A servo sits in a bent U bracket that is always a little too wide. One side is screwed up first; on the other a gap of 0.1 to 0.9 mm stays open between the servo's flat face and the bracket's leg. This part fills it, so that the screws neither bend the leg nor pull on the case.
- Four M3 screws pass through, on a 22 mm square.
- The leg is 32 mm wide and ends 5 mm beyond the outer pair of screws. Toward the base its inside bend starts 13 mm beyond the inner pair.
- It is slid in from the side, before the screws.
- It bears the screws' clamping force, and must not creep or the joint works loose.
- 400 places a year, each with its own gap.

Since every gap differs, the answer is a set of flat plates from which the fitter picks one. Stainless shim stock comes in the thicknesses needed, does not creep under the screws and does not rust. One laser outline serves the whole set; 0.5 mm is the middle size.

The plate is 31 mm square and reaches 4.5 mm past the screw centres. That supports the leg all round each screw, yet stays 0.5 mm inside the leg's end and sides and well clear of the bend.

The holes are 3.6 mm, so the M3 screws still find their threads if the plate sits a few tenths off. The corners are rounded to 2 mm, because it is pushed in by hand.

The model, in CadQuery:

```python
"""Arm bracket shim."""

import cadquery as cq

# The servo's output turns about Z; its long end is at -x.
rows = (24, 46)  # of tapped holes in both faces, from the axis
pitch = 22  # across a row

FLOAT_HOLE = 3.6
SHIM_T, SHIM_EDGE = 0.5, 4.5

row_spacing = rows[1] - rows[0]

shim = (
    cq.Workplane("XY", origin=(-sum(rows) / 2, 0, 0))
    .box(row_spacing + 2 * SHIM_EDGE, pitch + 2 * SHIM_EDGE, SHIM_T, centered=(True, True, False))
    .edges("|Z")
    .fillet(2)
    .faces(">Z")
    .workplane()
    .rarray(row_spacing, pitch, 2, 2)
    .hole(FLOAT_HOLE)
)

result = shim
```
